Where an upright copper tube crosses a flat copper bar in a switchboard, 600 A must pass from bar to tube through a clamped joint. The tube is 19.05 mm thick with a 3.175 mm wall and its axis is 22.2 mm in front of the bar's face; two 3/8-inch bolts, 38.1 mm apart along the tube, go through tube and bar, and must not crush the tube. In front of the tube, a copper cap grooved to fit it takes the bolts' washers and nuts. The piece between bar and tube sits in an opening in the insulation that narrows to 33.8 × 73.8 mm, long side along the tube, and 6,000 a year are used.

The gap from bar face to tube is 22.2 - 9.5 = 12.7 mm, and it has to be filled with something that conducts and also keeps the tube round. I use a block of ETP copper, 31.75 × 70 mm, which passes through the opening.

Its back is flat. Less the two 10.5 mm bolt holes, 2,050 mm² lie on the bar, so 600 A makes only 0.3 A/mm². In front it has a groove of 19.1 mm diameter and 6.35 mm depth. The groove holds the tube over about 23 mm of its girth, so the bolts press on a cradle and not on a line. The block runs on more than 10 mm past each bolt hole and carries current round the metal the holes take from the tube.

Its full thickness is 19.05 mm, so it is sawn from 1-1/4 × 3/4 inch bar; only the groove is milled. It is tinned, and soldered to the tube.

CAD program (OpenSCAD, mm):

```openscad
// Bus spacer.

$fn = 96;

clear_38 = 10.5;  // hole for 3/8-16
bolt_span = 38.1;
bolt_rise = [-bolt_span / 2, bolt_span / 2];
tube_d = 19.05;
spacer = [31.75, 70];
spacer_t = 12.7;
groove_d = tube_d + 0.05;  // spacer and cap embrace the tube, so that the bolts can't flatten it
groove_depth = 6.35;
eps = 0.01;

module block() {
    height = spacer_t + groove_depth;

    difference() {
        translate([-spacer[0] / 2, -spacer[1] / 2, 0])
            cube([spacer[0], spacer[1], height]);

        for (y = bolt_rise)
            translate([0, y, -eps])
                cylinder(d = clear_38, h = height + 2 * eps);

        translate([0, 0, spacer_t + groove_d / 2])
            rotate([90, 0, 0])
                cylinder(d = groove_d, h = spacer[1] + 2 * eps, center = true);
    }
}

block();
```
